This is the backbone of a small quadcopter; we need 300 a year, and our shop has no carbon laminate. From the middle, with x aft, four arms 18 mm wide lie against its underside and leave at 55° to the long axis, each lifting 25 N at (±106, ±120). Knurled M3 press nuts, 4.28 mm over a 2 mm long shank, sit at (±37, 0), (±47, ±35.5) and on a 30.5 mm square at the middle, with screws coming from below. Standoffs 5 mm across, with 0.2 mm end chamfers, stand on top at (−127, ±18.5), (±43, ±16) and (127, ±11), pulled down by M3 screws at 0.5 N m. Boards go at the middle (also a 20 mm M2 square), at x = −78 and at x = 88.5, the last two on 20 or 25.5 mm M2 or 30.5 mm M3 squares, and the one at x = −78 also on a 36 mm M2 square. A 19 mm wide camera tilts between the front standoffs.

Everything here meets a flat face, so I rout the plate from 3 mm phenolic laminate. That is the stiffest suitable sheet we have, but it is for proving fits; a plate that flies should be carbon of the same thickness. At 3 mm the nut's 2 mm shank stays clear of the arm below.

Four lobes follow the arms and end 7 mm past the outer nuts, so each arm is backed beyond its last screw. Between and beyond them the plate narrows to 40 to 46 mm, enough for the boards and standoffs. The nut seats are 4.2 mm, which leaves the knurl 0.08 mm to bite.

Standoff holes are 3.2 mm, with their lead-in underneath. The top stays flat, so the standoff bears on 8.6 mm²: about 830 N of screw pull gives 97 MPa. At the nose a rounded notch 24 mm wide gives the camera room to tilt. Vent slots lie under the front and rear boards.

The model, in build123d:

```python
"""Main plate."""

import math
from build123d import *

M3_CLEAR = 3.2
M2_CLEAR = 2.2
NUT_SEAT_D = 4.2
EDGE_BREAK = 0.3  # on the routed face of each plate, and as the lead-in of its M3 holes
MAIN_T = 3
BODY_L, BODY_W, EAR_R = 267, 46, 4.5
END_POST_X, MID_POST_X, MID_POST_Y, TAIL_POST_Y = 127, 43, 16, 11
NOSE_POST_Y = BODY_W / 2 - EAR_R
NOSE_NOTCH_Y = NOSE_POST_Y - EAR_R
TAIL_X = BODY_L - END_POST_X - EAR_R
STACK, MID_STACK, MINI_STACK, WIDE_SQUARE = 30.5, 25.5, 20, 36
FRONT_BOARD_X, REAR_BOARD_X = -78, 88.5
VENT_W, VENT_PITCH, VENT_SHIFT, VENT_LENGTHS = 3, 8.5, 2, (14, 19, 14)
NOTCH_R = 2
WAIST_W, WAIST_R, REAR_W, THROAT_R = 45, 6, 40, 7
CAMERA_NOTCH_X, CAMERA_NOTCH_R, EAR_STEP_X, EAR_STEP_L = -111.5, 12, -123.5, 2.5
TAIL_CORNER_X, TAIL_END_W, TAIL_CORNER_R = 126.5, 29, 3
TIE_SLOT_W, TIE_SLOTS = 4, ((-18, 17), (0, 27), (18, 17))  # (x, length)
REAR_HOLES = ((67, 15), (115, 15), (130, 6))  # (x, diameter)
NOSE_HOLE_X, NOSE_HOLE_Y = -108.5, 17
CENTRE_NUT_X, LOBE_NUT_X, LOBE_NUT_Y = 37, 47, 35.5
LOBE_PAST_NUT, LOBE_FLARE, LOBE_R = 7, 12, 3
ARM_ANGLE = 55
BEAM_W = 18
UNDERSIDE = Rot(180, 0, 0)
M3_HOLE = {"radius": M3_CLEAR / 2, "counter_sink_radius": M3_CLEAR / 2 + EDGE_BREAK, "counter_sink_angle": 90}


def polar(length, angle):
    return Vector(length, 0).rotate(Axis.Z, angle)


def at_y(point, angle, y):
    """The x at which a line through the point, at that angle, reaches y."""
    return point.X + (y - point.Y) / math.tan(math.radians(angle))


def four(x, y):
    """A place in each quadrant: front left, front right, rear left, rear right."""
    return [(sx * x, sy * y) for sx in (-1, 1) for sy in (-1, 1)]


def both_sides(half):
    """The corners of a whole outline from those of its right half."""
    return half + [(x, -y, r) for x, y, r in reversed(half)]


def outline(corners):
    """A closed sketch through (x, y, radius) corners."""
    with BuildSketch() as sketch:
        with BuildLine():
            Polyline(*[(x, y) for x, y, _ in corners], close=True)
        make_face()
        for x, y, radius in corners:
            if radius:
                fillet(sketch.vertices().sort_by_distance((x, y, 0))[0], radius)
    face = sketch.face()
    return face if face.normal_at().Z > 0 else -face


LOBE_NUT = Vector(LOBE_NUT_X, LOBE_NUT_Y)
ALONG, ACROSS = polar(1, ARM_ANGLE), polar(1, ARM_ANGLE + 90)
LOBE_IN = LOBE_NUT + ALONG * LOBE_PAST_NUT + ACROSS * BEAM_W / 2
LOBE_OUT = LOBE_IN - ACROSS * BEAM_W
INNER_ANGLE, OUTER_ANGLE = ARM_ANGLE - LOBE_FLARE, ARM_ANGLE + LOBE_FLARE
NOSE_POSTS = [(-END_POST_X, -NOSE_POST_Y), (-END_POST_X, NOSE_POST_Y)]
MID_POSTS = four(MID_POST_X, MID_POST_Y)
TAIL_POSTS = [(END_POST_X, -TAIL_POST_Y), (END_POST_X, TAIL_POST_Y)]
POSTS = NOSE_POSTS + MID_POSTS + TAIL_POSTS
ARM_NUTS = [(-CENTRE_NUT_X, 0), (CENTRE_NUT_X, 0)] + four(LOBE_NUT_X, LOBE_NUT_Y)
STACK_NUTS = four(STACK / 2, STACK / 2)
NUTS = STACK_NUTS + ARM_NUTS


def lobe(way, body_y):
    """The corners of a lobe, nose to tail: way is -1 in front and 1 behind; its outer edge ends at body_y."""
    corners = [(at_y(LOBE_IN, INNER_ANGLE, WAIST_W / 2), WAIST_W / 2, WAIST_R),
               (LOBE_IN.X, LOBE_IN.Y, LOBE_R),
               (LOBE_OUT.X, LOBE_OUT.Y, LOBE_R),
               (at_y(LOBE_OUT, OUTER_ANGLE, body_y), body_y, THROAT_R)]
    return [(way * x, y, r) for x, y, r in corners][::way]


def board_vents(x):
    """The three vent slots of a board's place."""
    with BuildSketch() as sketch:
        for step, length in zip((-1, 0, 1), VENT_LENGTHS):
            with Locations((x + VENT_SHIFT + step * VENT_PITCH, 0)):
                SlotOverall(length, VENT_W, rotation=90)
    return sketch.sketch


def board_holes(x, *squares):
    """The corners of the hole squares of a board's place."""
    return [(x + dx, dy) for square in squares for dx, dy in four(square / 2, square / 2)]


def top_edges(plate):
    return plate.faces().sort_by(Axis.Z)[-1].edges()


half = [(CAMERA_NOTCH_X, CAMERA_NOTCH_R, 0), (EAR_STEP_X + EAR_STEP_L, CAMERA_NOTCH_R, NOTCH_R),
        (EAR_STEP_X, NOSE_NOTCH_Y, NOTCH_R), (-END_POST_X, NOSE_NOTCH_Y, 0), (-END_POST_X, BODY_W / 2, 0),
        *lobe(-1, BODY_W / 2), *lobe(1, REAR_W / 2),
        (TAIL_CORNER_X, REAR_W / 2, TAIL_CORNER_R), (TAIL_X, TAIL_END_W / 2, TAIL_CORNER_R)]
with BuildPart() as plate:
    with BuildSketch():
        add(outline(both_sides(half)))
        with Locations(*NOSE_POSTS):
            Circle(EAR_R)
        with Locations((CAMERA_NOTCH_X, 0)):
            Circle(CAMERA_NOTCH_R, mode=Mode.SUBTRACT)
    extrude(amount=MAIN_T)
    with BuildSketch():
        for x, length in TIE_SLOTS:
            with Locations((x, 0)):
                SlotOverall(length, TIE_SLOT_W, rotation=90)
        for x, d in REAR_HOLES:
            with Locations((x, 0)):
                Circle(d / 2)
    extrude(amount=MAIN_T, mode=Mode.SUBTRACT)
    for x in (FRONT_BOARD_X, REAR_BOARD_X):
        extrude(board_vents(x), amount=MAIN_T, mode=Mode.SUBTRACT)
    with Locations(*NUTS):
        Hole(NUT_SEAT_D / 2)
    chamfer(top_edges(plate), EDGE_BREAK)
    with Locations(*board_holes(FRONT_BOARD_X, MINI_STACK, MID_STACK, WIDE_SQUARE), *board_holes(0, MINI_STACK),
                   *board_holes(REAR_BOARD_X, MINI_STACK, MID_STACK), (NOSE_HOLE_X, -NOSE_HOLE_Y), (NOSE_HOLE_X, NOSE_HOLE_Y)):
        Hole(M2_CLEAR / 2)
    with Locations((0, 0, MAIN_T)), Locations(*board_holes(FRONT_BOARD_X, STACK), *board_holes(REAR_BOARD_X, STACK)):
        CounterSinkHole(**M3_HOLE)
    # The standoffs' seats stay flat up to the hole; the lead-in is underneath, where the screws enter
    with Locations(*POSTS), Locations(UNDERSIDE):
        CounterSinkHole(**M3_HOLE)

result = plate.part
```
